One wall of a rail cart's driven wheel box holds both an axle bearing and the gear reducer. From the wheel's axis, the bearing housing has a 165 mm spigot, a 222 mm flange and four M12 screws on a 198 circle at 45°; the reducer's 105 mm spigot is centred 179.7 ahead and 10 below, with M10 screws 76 either side of its own centre, 76 below and 158 above it. The box's top lies 168 above the axis and its end walls reach 262 either way; a grease tub screws up against the wall's lower edge, 100 below the axis, with M6 at 180 and 240 either side, and the gear's teeth, at 134 mm radius inside, need greasing from outside. The wheel, gear and 90 mm axle arrive pressed together, from below; the rail is 150 below the axis, the bearing load 27 kN and the tooth load 9 kN when the brake drops, and 100 are made a year.

Strength is easy here: 27,000 / (165 × 20) = 8 MPa under the bearing's spigot. The threads set the 20 mm thickness. The M12 holes have 1.7 diameters of thread, the M10 holes two, and the M6 holes in the lower edge keep 7 mm of steel on each side.

The plate is laser-cut S355. Its seats are bored once the box is welded, because weld shrinkage would spoil the bearing's alignment and the gear centres.

A slot 96 mm wide runs from the bearing hole down through the edge, so the 90 mm axle can enter with its wheel already pressed on. The housing then bridges the slot.

The lower edge bellies out to 122 mm below the axis to back the housing's 111 mm flange radius, and stays 28 above the rail. A tapped M6 hole, 128 behind and 40 below the axis, puts grease onto the teeth. The plate runs 8 mm past each end wall to leave a ledge for the weld.

The model, in build123d:

```python
"""Drive side."""

import math
from build123d import *

RAIL_H = 107
DECK_T = 10
DECK_Z = RAIL_H + 490
UNDER_Z = DECK_Z - DECK_T
BEAM_H = 120
BEAM_Z = UNDER_Z - BEAM_H
PAD_T = 25
SHIM_T = 2
WHEEL_D = 300
AXLE_Z = RAIL_H + WHEEL_D / 2
BOX_L = 540
SIDE_T = 20
BOX_LOW, BELLY_LOW, BELLY_FLAT, BELLY_SLOPE = 100, 122, 115, 40  # below and from the axle
TOP_T = 15
TOP_Z = BEAM_Z - PAD_T - SHIM_T - TOP_T
BOX_HIGH = TOP_Z - AXLE_Z
PAN_YS = (-240, -180, 180, 240)
PAN_THREAD = 12
GEAR_NIPPLE = (128, -40)  # beside the axle gear's teeth
AXLE_SLOT = 96  # the pressed wheel and half axle go in from below
HOUSING_SPIGOT = 165
HOUSING_PCD = 198
FINAL_MODULE, FINAL_PINION_Z, AXLE_GEAR_Z = 4, 23, 67
FINAL_CENTRES = FINAL_MODULE * (FINAL_PINION_Z + AXLE_GEAR_Z) / 2
DRIVE_DROP = 10
DRIVE_AHEAD = math.sqrt(FINAL_CENTRES**2 - DRIVE_DROP**2)
FOOT_BOLTS = [(x, y) for x in (-76, 76) for y in (-76, 158)]
CASE_SPIGOT = 105
PITCH = {3: 0.5, 4: 0.7, 5: 0.8, 6: 1, 8: 1.25, 10: 1.5, 12: 1.75, 20: 2.5}  # ISO coarse threads
DOWN = (Align.CENTER, Align.CENTER, Align.MAX)


def outline(points, plane=Plane.XY):
    """A polygon of (u, v) or (u, v, corner radius)."""
    with BuildSketch(plane) as sketch:
        Polygon(*[p[:2] for p in points], align=None)
        for u, v, radius in (p for p in points if len(p) == 3):
            fillet(sketch.vertices().sort_by_distance((u, v, 0))[0], radius)
    return sketch.sketch


def circle_of(pcd, count=4, first=45):
    return [(pcd / 2 * math.cos(a), pcd / 2 * math.sin(a)) for a in (math.radians(first + 360 * k / count) for k in range(count))]


def tap_drill(d):
    return round(d - PITCH[d] + 0.01, 1)


def drill_depth(d, thread):
    return thread + 3 * PITCH[d]


def blind_tapped(d, thread):
    """Cuts a blind tapped hole below each active location."""
    Cylinder(d / 2, thread, align=DOWN, mode=Mode.SUBTRACT)
    Cylinder(tap_drill(d) / 2, drill_depth(d, thread), align=DOWN, mode=Mode.SUBTRACT)


def make_box_side():
    half = [(BELLY_FLAT, -BELLY_LOW), (BELLY_FLAT + BELLY_SLOPE, -BOX_LOW), (BOX_L / 2, -BOX_LOW), (BOX_L / 2, BOX_HIGH)]
    with BuildPart() as side:
        extrude(outline([*half, *[(-x, y) for x, y in half[::-1]]]), SIDE_T)
        Hole(HOUSING_SPIGOT / 2)
        Box(AXLE_SLOT, BELLY_LOW, SIDE_T, align=(Align.CENTER, Align.MAX, Align.MIN), mode=Mode.SUBTRACT)
        with Locations(*circle_of(HOUSING_PCD)):
            Hole(12 / 2)
    return side.part


DRIVE_TAPS = [(x - DRIVE_AHEAD, y - DRIVE_DROP) for x, y in FOOT_BOLTS]
EDGE_TAPS = [Plane((y, -BOX_LOW, SIDE_T / 2), z_dir=(0, -1, 0)) for y in PAN_YS]

with BuildPart() as side:
    add(make_box_side())
    with Locations((-DRIVE_AHEAD, -DRIVE_DROP)):
        Hole(CASE_SPIGOT / 2)
    with Locations(*DRIVE_TAPS):
        Hole(10 / 2)
    with Locations(GEAR_NIPPLE):
        Hole(6 / 2)
    with Locations(*EDGE_TAPS):
        blind_tapped(6, PAN_THREAD)

result = side.part
```
